Please design the plate at waist height inside our serving robot. It braces the mast and holds up the skirt. Origin on the robot's axis; x sideways, y rearward.

- Mast: four 19.05 mm square steel tubes, centred at (±55, ±55), run up through the plate and are permanently joined to it.
- Skirt: its flat top lies on the plate. It has a 204 mm opening and six 4.5 mm holes on a 226 mm circle, the first on the x axis. M4 screws come from above. Inside, the skirt leaves a flat of 126 mm radius.
- Loudspeaker bracket: two M4 screws from below, at (±25, −85).
- Cables: a grommet for a 30 mm hole in 5 mm sheet, at (0, −18).

The skirt weighs about 50 N, and guests may push the figure with 70 N. Drips are possible. 120 a year.

The plate has to be welded to steel tubes and take threads, so it is mild steel S235, laser-cut flat and coated with the finished mast.

Its radius is 122 mm. That supports the skirt's top over a 20 mm wide ring and leaves 4 mm to the skirt's inside. The six M4 threads sit 9 mm from the edge. At 4.76 mm thick, the plate gives them nearly seven turns, so nobody has to hold nuts inside the skirt. It also suits the grommet.

The four square openings are 19.35 mm wide: 0.15 mm clearance per side lets the plate slide down over the tubes and still holds them in position for welding. The cable hole is 30 mm. Two 56 mm round openings lie at x = ±66, and 17 mm of steel remains between each and the nearest tube openings.

The model, in FreeCAD:

```python
"""Waist plate."""

import math
import FreeCAD as App
import Part
from FreeCAD import Vector

SIDES = (1, -1)  # left, right
PLATE = 4.76
WAIST_SCREW_R = 113
WAIST_SCREWS = 6
UPRIGHT = 19.05
UPRIGHTS = 110
WAIST_PLATE_R = 122
WAIST_WINDOW = (56, 66)
GROMMET_HOLE = 30
LOOM_Y = -18
SPEAKER_FIX = (50, -85)


def grid(size, at=(0, 0)):
    """The four corners of a rectangle, from its size and its middle."""
    return [(at[0] + sx * size[0] / 2, at[1] + sy * size[1] / 2) for sx in SIDES for sy in SIDES]


def through(points, d):
    """Round openings."""
    return [Part.makeCylinder(d / 2, PLATE, Vector(x, y, 0)) for x, y in points]


WAIST_HOLES = [(WAIST_SCREW_R * math.cos(2 * math.pi * k / WAIST_SCREWS), WAIST_SCREW_R * math.sin(2 * math.pi * k / WAIST_SCREWS)) for k in range(WAIST_SCREWS)]
SPEAKER_HOLES = [(s * SPEAKER_FIX[0] / 2, SPEAKER_FIX[1]) for s in SIDES]
UPRIGHTS_AT = grid((UPRIGHTS, UPRIGHTS))

plate = Part.makeCylinder(WAIST_PLATE_R, PLATE)

side = UPRIGHT + 0.3
socket = Part.makeBox(side, side, PLATE, Vector(-side / 2, -side / 2, 0))
socket = socket.makeFillet(2, [e for e in socket.Edges if e.BoundBox.ZLength > PLATE / 2])
openings = [socket.translated(Vector(x, y, 0)) for x, y in UPRIGHTS_AT]

openings += through([(s * WAIST_WINDOW[1], 0) for s in SIDES], WAIST_WINDOW[0])
for points, d in ((WAIST_HOLES + SPEAKER_HOLES, 4), ([(0, LOOM_Y)], GROMMET_HOLE)):
    openings += through(points, d)

result = plate.cut(openings)
Part.show(result)
```
